A surveying instrument's levelling base needs an upper body. Datum: instrument seat and vertical axis, in mm; angles from +x.

- Instrument: 86 base; 10.98 pins at radius 31, 90/210/330°, to -13; central 13 nose.
- Levelling bushes: 11.96 shanks at radius 63, same angles; shoulders -20.5, caps +1.5.
- Lock ring: bore 30.4, thickness 2, underside -8.1, drops 0.3. Its 44 retainer takes M3 screws at radius 11.5, 30/150/270°. A 115 N spring, 33.3/41.2, fills 2.1 above it.
- Lock shaft: 6.96, along y at x 6, z -20.5; wall faces y -47.3 and -57. A 3 mm stop pin at y -43.7, reaching 10, stops level on either side. A 2 mm securing dog enters the outer face at x 11.5, same z.
- Bubble: 16, at (-62.5, -2); pivot -8; three M2 screws from below, radius 5.5.
- Carrying load 50 N; rain; 2,000 yearly.

The brief asks for many bosses and pockets in one stiff piece, 2,000 times a year. I die cast it in A380 and machine only its seats and holes.

The outside has 1° of draft and the room beneath 2°. The body is 22 mm high, which is the distance between bush shoulders and caps. Only the bosses for the lock shaft and its securing dog hang lower, by 6.25 and 3 mm, which makes 28.25 mm in all. A 4 mm deck carries the instrument above and the lock spring below.

The seat is milled 86.8 mm across, so the base has 0.4 mm around it. The pin holes are reamed to 11.1 mm, leaving 0.12 mm of play. The ring's pivot is a cast boss. Its end is milled to -8.4 mm, so the retainer leaves the ring its 0.3 mm drop.

Two cast ledges stop the shaft's pin after half a turn. The bubble's pocket is 16.6 mm wide at its floor, which lets the level rock on its pivot while its screws set it true.

The part in FreeCAD (millimetres):

```python
"""Tribrach body. The instrument seat, from which the brief counts heights, lies at z = 55 (DISH_Z); z points up."""

import math

import FreeCAD as App
import Part
from FreeCAD import Vector

X = Vector(1, 0, 0)
Y = Vector(0, 1, 0)
Z = Vector(0, 0, 1)
CLEAR = {2: 2.4, 2.5: 2.9, 3: 3.4, 4: 4.5, 6: 6.6}


def polar(radius, angle):
    return radius * math.cos(math.radians(angle)), radius * math.sin(math.radians(angle))


def circle(radius, angles, z):
    return [(*polar(radius, angle), z) for angle in angles]


def rect(u0, u1, v0, v1, radius=0):
    return [(u0, v0, radius), (u1, v0, radius), (u1, v1, radius), (u0, v1, radius)]


def turn(points, angle):
    c, s = polar(1, angle)
    return [(u * c - v * s, u * s + v * c, *rest) for u, v, *rest in points]


def lean(length, degrees=1.0):
    """What a draft adds over a length."""
    return length * math.tan(math.radians(degrees))


DISH_Z = 55
STOCK = 0.5  # on cast faces that are machined
FOOT_R, FOOT_ANGLES = 63, (90, 210, 330)
BODY_Z, BODY_TOP, BODY_DECK = 34.5, 56.5, 51
BUSH_D = 12
BODY_PLAN = [p for a in FOOT_ANGLES for p in turn([(50.7, -14, 8), (FOOT_R + 13, -13, 12.5), (FOOT_R + 13, 13, 12.5), (50.7, 14, 8), (*polar(64.3, 60), 51)], a)]
BODY_ROOM = [p for a in FOOT_ANGLES for p in turn([(47.8, -12, 2), (53, -8.5, 2), (53, 8.5, 2), (47.8, 12, 2), (*polar(60, 60), 47.5)], a)]
BUBBLE_AT, BUBBLE_D = (-62.5, -2), 16
BUBBLE_FLOOR = 47
BUBBLE_SEAT = 44.5
BUBBLE_PLAY = 0.6
BUBBLE_PIVOT = 1
BUBBLE_SCREWS = circle(5.5, (0, 120, 240), BUBBLE_PIVOT)
BUBBLE_LOBE = [(-40, -30, 1), (-40, 18, 1), (-75.5, 11, 12), (-75.5, -14, 12), (-61, -30, 1)]
BUBBLE_ROOM = [(-44, -17, 2), (-44, 13, 2), (-72, 8, 9), (-72, -12.5, 9), (-63, -21, 2)]
BUBBLE_WEB = rect(-74, -57.5, -10.5, 12)  # ties the level's boss to the wall
PIN_R, PIN_D, PIN_PLAY = 31, 11, 0.1  # three centring pins, after ISO 12858-3
PIVOT_D, RING_Z, RING_T, RING_FLOAT = 30, 46.9, 2, 0.3  # the lock ring turns on a boss under the dish, and floats on it under a wave spring
RETAINER_Z = RING_Z - RING_FLOAT  # the boss is milled to this height from the dish
LOCK_X = 6
LOCK_Y = (-57, -47.3)
LOCK_D = 7
STOP_PIN = (3, 8)
LEDGE = (7.2, 10.8, -42)
SECURING_X = 5.5  # from the lock shaft's axis to the hole for the securing dog, which keeps the lock shut
RETAINER_SCREWS = circle(11.5, (30, 150, 270), RETAINER_Z)
# name, points, out, d, depth, through
BODY_HOLES = [
    ("pin holes", circle(PIN_R, FOOT_ANGLES, DISH_Z), Z, PIN_D + PIN_PLAY, 6, True),
    ("centre hole", [(0, 0, DISH_Z)], Z, 15, DISH_Z - RETAINER_Z + STOCK, True),
    ("bush seats", circle(FOOT_R, FOOT_ANGLES, BODY_TOP), Z, BUSH_D, BODY_TOP - BODY_Z, True),
    ("retainer screws", [(x, y, DISH_Z) for x, y, _ in RETAINER_SCREWS], Z, 3, DISH_Z - RETAINER_Z + STOCK, True),
    ("level screws", [(BUBBLE_AT[0] + x, BUBBLE_AT[1] + y, BUBBLE_FLOOR) for x, y, _ in BUBBLE_SCREWS], Z, CLEAR[2], BUBBLE_FLOOR - BUBBLE_SEAT, True),
    ("lock shaft bore", [(LOCK_X, LOCK_Y[0], BODY_Z)], -Y, LOCK_D, LOCK_Y[1] - LOCK_Y[0], True),
    ("hole for the securing screw", [(LOCK_X + SECURING_X, LOCK_Y[0], BODY_Z)], -Y, 2.2, 2.5, False),
]
BASE_D = 86


def corners(points, z):
    """For each corner (u, v, radius): the corner itself, or the start, middle and end of its arc."""
    out = []
    for k, (u, v, radius) in enumerate(points):
        here = Vector(u, v, z)
        if not radius:
            out.append((here,))
            continue
        before, after = points[k - 1], points[(k + 1) % len(points)]
        back = (Vector(before[0], before[1], z) - here).normalize()
        on = (Vector(after[0], after[1], z) - here).normalize()
        half = back.getAngle(on) / 2
        run = radius / math.tan(half)
        middle = (back + on).normalize() * (radius / math.sin(half) - radius)
        out.append((here + back * run, here + middle, here + on * run))
    return out


def sketch(points, z):
    """A sketch of lines and tangent arcs."""
    edges, marks = [], corners(points, z)
    for mark, following in zip(marks, marks[1:] + marks[:1]):
        if len(mark) == 3:
            edges.append(Part.Arc(*mark).toShape())
        edges.append(Part.LineSegment(mark[-1], following[0]).toShape())
    return Part.Wire(edges)


def inset(points, by):
    """The same outline, drawn further in."""
    flat = [Vector(p[0], p[1], 0) for p in points]
    sense = math.copysign(1, sum(a.cross(b).z for a, b in zip(flat, flat[1:] + flat[:1])))
    out = []
    for k, p in enumerate(points):
        before = (flat[k] - flat[k - 1]).normalize()
        after = (flat[(k + 1) % len(flat)] - flat[k]).normalize()
        moved = flat[k] + Z.cross(before + after) * (sense * by / (1 + before.dot(after)))
        radius = p[2]
        out.append((moved.x, moved.y, radius and max(radius - by * math.copysign(1, sense * before.cross(after).z), 0.4)))
    return out


def tower(points, levels):
    """A drafted body: the outline at each level (height, inset)."""
    return Part.makeLoft([sketch(inset(points, by), height) for height, by in levels], True, True)


def prism(points, start, end):
    return Part.Face(sketch(points, start)).extrude(Z * (end - start))


def post(tip, out, d, length, draft=1.0, seam=X):
    """A round boss or core pin, d across at its tip, that reaches back from there and grows by its draft.

    Its seam is best turned to a side that ends up inside other material."""
    if draft:
        shape = Part.makeCone(d / 2, d / 2 + lean(length, draft), length)
    else:
        shape = Part.makeCylinder(d / 2, length)
    axis = out * -1
    shape.Placement = App.Placement(Vector(*tip), App.Rotation(seam, axis.cross(seam), axis, "ZXY"))
    return shape


def hole_tools(sets):
    """What the drills, taps and reamers take away."""
    tools = []
    for name, points, out, d, depth, through in sets:
        r, down = d / 2, out * -1
        for point in points:
            at = Vector(*point)
            if through:
                tool = Part.makeCylinder(r, depth + 1.3, at + out, down)
            else:
                tip = Part.makeCone(r, 0, r * math.tan(math.radians(20)), at + down * depth, down)
                tool = Part.makeCylinder(r, depth + 1, at + out, down).fuse(tip)
            tools.append(tool)
    return tools


def tribrach_pins():
    """The cored holes for the bushes and the centring pins."""
    bushes = [post(at, Z, BUSH_D - 1.6, BODY_TOP - BODY_Z + 1) for at in circle(FOOT_R, FOOT_ANGLES, BODY_TOP + 0.5)]
    return bushes + [post(at, Z, PIN_D - 1.5, 9, 2) for at in circle(PIN_R, FOOT_ANGLES, BODY_TOP)]


def lock_pin():
    return post((LOCK_X, LOCK_Y[1], BODY_Z), Y, LOCK_D - 1.6, LOCK_Y[1] - LOCK_Y[0], 2)


def tribrach_casting():
    height = BODY_TOP - BODY_Z
    plan, lobe = [tower(outline, [(BODY_Z, 0), (BODY_TOP - 0.6, lean(height)), (BODY_TOP, 0.95)]) for outline in (BODY_PLAN, BUBBLE_LOBE)]
    body = plan.fuse(lobe).removeSplitter()
    body = body.cut(tower(BODY_ROOM, [(BODY_Z, 0), (BODY_DECK, lean(height, 1.5))])).removeSplitter()
    body = body.cut(tower(BUBBLE_ROOM, [(BODY_Z, 0), (52.5, lean(18, 2))])).removeSplitter()

    body = body.fuse(post((*BUBBLE_AT, BUBBLE_SEAT), -Z, BUBBLE_D + 5, 10, 2, seam=-X)).removeSplitter()
    web = tower(BUBBLE_WEB, [(BUBBLE_SEAT, 0), (BUBBLE_SEAT + 10, -lean(10, 2))])
    body = body.fuse(web.common(prism(inset(BUBBLE_ROOM, -1), BODY_Z, BODY_TOP))).removeSplitter()

    bosses = [post((0, 0, RETAINER_Z - STOCK), -Z, PIVOT_D - 0.3, 5 + STOCK, 2)]
    bosses += [post(at, -Z, 18, 3, 5) for at in circle(PIN_R, FOOT_ANGLES, RING_Z + RING_T + RING_FLOAT)]
    body = body.fuse(bosses).removeSplitter()

    body = body.fuse([
        post((LOCK_X, LOCK_Y[0], BODY_Z), -Y, 12.5, LOCK_Y[1] - LOCK_Y[0], 0, seam=Vector(4, 0, 1)),
        post((LOCK_X + SECURING_X, LOCK_Y[0], BODY_Z), -Y, 6, 5.5, 0, seam=-X),
    ]).removeSplitter()
    for side in (-1, 1):
        ledge = rect(*sorted(LOCK_X + side * x for x in LEDGE[:2]), -52.5, LEDGE[2], 1)
        ledge = tower(ledge, [(BODY_Z + STOP_PIN[0] / 2, 0), (BODY_DECK + 1, -lean(16, 0.6))])
        body = body.fuse(ledge.common(prism(inset(BODY_ROOM, -1), BODY_Z, BODY_TOP))).removeSplitter()
    body = body.fuse(tower(rect(LOCK_X - 8, LOCK_X + 8, -49.5, LOCK_Y[1] - 0.1), [(BODY_Z, 0), (BODY_DECK + 1, -lean(17.5, 0.55))])).removeSplitter()

    body = body.cut([
        post((0, 0, DISH_Z + STOCK), -Z, BASE_D - 0.6, 2, 5),
        post((0, 0, 52.5), Z, 13.2, 7, 3),
        post((*BUBBLE_AT, BUBBLE_FLOOR), -Z, BUBBLE_D + BUBBLE_PLAY, 10, 1),
    ]).removeSplitter()
    return body.cut([*tribrach_pins(), lock_pin()]).removeSplitter()


body = tribrach_casting()
body = body.cut([post((0, 0, DISH_Z), -Z, BASE_D + 0.8, 3, 0), post((0, 0, RETAINER_Z), Z, PIVOT_D + 2, 2, 0)]).removeSplitter()
body = body.cut(hole_tools(BODY_HOLES)).removeSplitter()

result = body
Part.show(result)
```
